On a duct cutter's swinging blade, this part holds the return spring and also acts as the blade's emergency stop. It sits in a 5 mm hole in the 2.8 mm blade, 21 mm from the blade's pivot. The spring, 7 mm outside with hooks of 0.7 mm wire, pulls with about 14 N in a plane 6.5 mm behind the blade's mid-plane. If the cut duct pinches the blade and the user pumps on, the part runs into a pad in each half of the frame. The pads start 1.7 mm from the mid-plane on both sides, and together they take 4.5 kN. They are die-cast in A380 and hollowed to fit an 8 mm round, which they catch over a width of 5.3 mm. The frame's floors are 12 mm from the mid-plane. 20,000 are needed a year, plus those on spare blades.

A shoulder rivet does both jobs in one piece. It is cold headed from C10C, soft enough to set in the blade's hole, and zinc plated.

The stop load decides the thick parts. On the spring side an 8 mm collar stands 3.5 mm high, and on the other side the set head is 8 mm across and 3 mm high. They overlap the pads by 3.2 and 2.7 mm, and the pads catch 5.3 mm of their width, so the mean pressure is 4,500/(5.3 × 5.9) = 144 MPa. That is only just below the 160 MPa or so at which A380 yields. Because both sides are caught, the 5 mm shank shears in two planes at 4,500/(2 × 19.6) = 115 MPa and the blade isn't twisted.

Beyond the collar a 5 mm stem carries a rolled neck, 4 mm in diameter and 1.4 mm wide, centred 6.5 mm from the mid-plane. It is 0.5 mm deep, enough to keep the 0.7 mm hook from sliding off.

The model, in CadQuery:

```python
"""Spring stud."""

import cadquery as cq

BLADE_T = 2.8
STUD_D = 5
STUD_HEAD_D = 8
STUD_HEAD = 3
STUD_COLLAR = -4.9
STUD_END = -8.6
STUD_NECK = (4, 1.4)
BLADE_SPRING_Z = -6.5


def stud_outline(shank):
    """Half the stud's section; shank: its corners from the collar to the front end."""
    return [(0, STUD_END), (STUD_D / 2, STUD_END), (STUD_D / 2, STUD_COLLAR), (STUD_HEAD_D / 2, STUD_COLLAR), (STUD_HEAD_D / 2, -BLADE_T / 2), *shank]


def stud(shank):
    rivet = cq.Workplane("XZ").polyline(stud_outline(shank)).close().revolve(360, (0, 0, 0), (0, 1, 0))
    neck = (
        cq.Workplane("XY", origin=(0, 0, BLADE_SPRING_Z))
        .circle(STUD_D)
        .circle(STUD_NECK[0] / 2)
        .extrude(STUD_NECK[1] / 2, both=True)
    )
    return rivet.cut(neck)


face, top = BLADE_T / 2, BLADE_T / 2 + STUD_HEAD

result = stud([(STUD_D / 2, -face), (STUD_D / 2, face), (STUD_HEAD_D / 2, face), (STUD_HEAD_D / 2, top), (0, top)])
```
